- This is the left half of a chest bar that closes a wearable robot frame. It swings open to let the wearer out, before the right half does.
- Datum: the bar's front plane; x from the middle toward the hinge, y down the chest, in mm.
- Hinge: 4 mm pin at x 114, 8 behind the front. The frame's knuckles fill y 0–8, 17–26 and 35–42; between them its wall stands at x 122.3 and stops this half when shut. Swing: 92°.
- The right half meets it at x 0, from y 62 to 118.
- Draw latch: base 32 by 23 centred at x 19, y 82; two 2.9 tapping screws at x 30, y 74 and 90.
- Emergency stop at x 84, y 38: 16 thread, 30 head, body 20 deep, key 1.5 wide, nut 19 across flats.
- Chest 26 behind the front plane, with a 10 thick pad between, 40 by 48.
- Load: 50 N outward at the middle.
- Two a year, used indoors.

With the latch closed, the two halves act as one beam between hinges 228 mm apart. 50 N at the middle gives 2.85 N m. The latch pulls at the front and the halves press together at the rear edge, about 17 mm apart, so the latch carries about 170 N. A 16 mm section gives that lever and leaves the pad its 10 mm.

The seam slants by 2 mm through the thickness, with this half lapping over in front, so it is free to open first. Two knuckles fit between the frame's three with 0.3 mm at each side.

The stop's body is deeper than the bar, so it stands on a pod 8 mm high. That gives 24 mm in all, and the 20 mm body ends 4 mm short of the rear face. A 28 mm bore from behind leaves a 3.5 mm panel and room for a socket on the nut; a slot takes the key. Sintered PA12 forms pod, bore and hinge together without a mould.

The model, in CadQuery:

```python
"""Left collar. This half and its hinge lie at negative x here."""

import cadquery as cq

LEG_IN = 114
BAR_T = 16
FRONT_LEG_L = 42
BIB_W, BIB_TOP, BIB_FOOT, SEAM_SLANT = 48, 62, 118, 1  # the collar halves butt on a slant, so that the left one opens first
HINGE_R = BAR_T / 2
HINGE_PLAY = 0.3
HINGE_NOTCH, HINGE_HOLE = HINGE_R + HINGE_PLAY, 4 + HINGE_PLAY
LEG_KNUCKLES = ((0, 8), (17, 26), (35, FRONT_LEG_L))
COLLAR_KNUCKLES = [(above[1] + HINGE_PLAY, below[0] - HINGE_PLAY) for above, below in zip(LEG_KNUCKLES, LEG_KNUCKLES[1:])]
LATCH_AT = 82
LATCH_SCREWS = ((-30, -8), (-30, 8))
STOP_AT = (-84, 38)
STOP_D = 16
STOP_KEY = (1.5, 8.8, 3)
POD_D = 34
POD_H = 8
POD_BORE = 28
STOP_PANEL = 3.5


def outline(points):
    """A polygon; a third number rounds that corner."""
    corners = [p[:2] for p in points]
    sketch = cq.Sketch().polygon(corners + corners[:1])
    for p in points:
        if len(p) > 2:
            sketch = sketch.vertices(cq.selectors.NearestToPointSelector((*p[:2], 0))).fillet(p[2]).reset()
    return sketch


# The front face is z = 0, and y runs down the chest.
edge = LEG_IN - HINGE_NOTCH
shape = [(-edge, 1), (-edge, FRONT_LEG_L + 4, 4), (-BIB_W, 76, 6), (-BIB_W, BIB_FOOT, 3), (SEAM_SLANT, BIB_FOOT), (SEAM_SLANT, BIB_TOP), (-42, BIB_TOP - 8, 70), (-96, 1, 10)]
collar = cq.Workplane("XY").placeSketch(outline(shape)).extrude(-BAR_T)

beyond = 3 * SEAM_SLANT
seam = (
    cq.Workplane("XZ")
    .polyline([(SEAM_SLANT, 0), (-SEAM_SLANT, -BAR_T), (beyond, -BAR_T), (beyond, 0)])
    .close()
    .extrude(-BIB_FOOT)
)
collar = collar.cut(seam)

# Round in front, so that the collar half swings out; the heel behind stops it when shut.
section = outline([(HINGE_NOTCH, 0), (-HINGE_R, 0, HINGE_R), (-HINGE_R, -HINGE_R - 1), (-HINGE_NOTCH, -BAR_T), (HINGE_NOTCH, -BAR_T)])
for top, foot in COLLAR_KNUCKLES:
    collar = collar.union(cq.Workplane("XZ", origin=(-LEG_IN, top, 0)).placeSketch(section).extrude(top - foot))
collar = collar.cut(cq.Workplane("XZ", origin=(-LEG_IN, 0, -HINGE_R)).circle(HINGE_HOLE / 2).extrude(-FRONT_LEG_L))

collar = collar.cut(cq.Workplane("XY", origin=(0, LATCH_AT, 0)).pushPoints(LATCH_SCREWS).circle(2.3 / 2).extrude(-11))

# the stop button stands on a pod, which hides its terminals and takes a socket for its nut
wide, reach, _ = STOP_KEY
stop = cq.Workplane("XY", origin=(*STOP_AT, 0))
pod = stop.circle(POD_D / 2).extrude(POD_H).faces(">Z").edges().chamfer(1)
button = stop.circle((STOP_D + 0.2) / 2).extrude(POD_H)
key = stop.box(wide + 0.2, reach + 0.2, POD_H, centered=(True, False, False))
socket = stop.workplane(offset=POD_H - STOP_PANEL).circle(POD_BORE / 2).extrude(-(POD_H + BAR_T))

result = collar.union(pod).cut(button).cut(key).cut(socket)
```
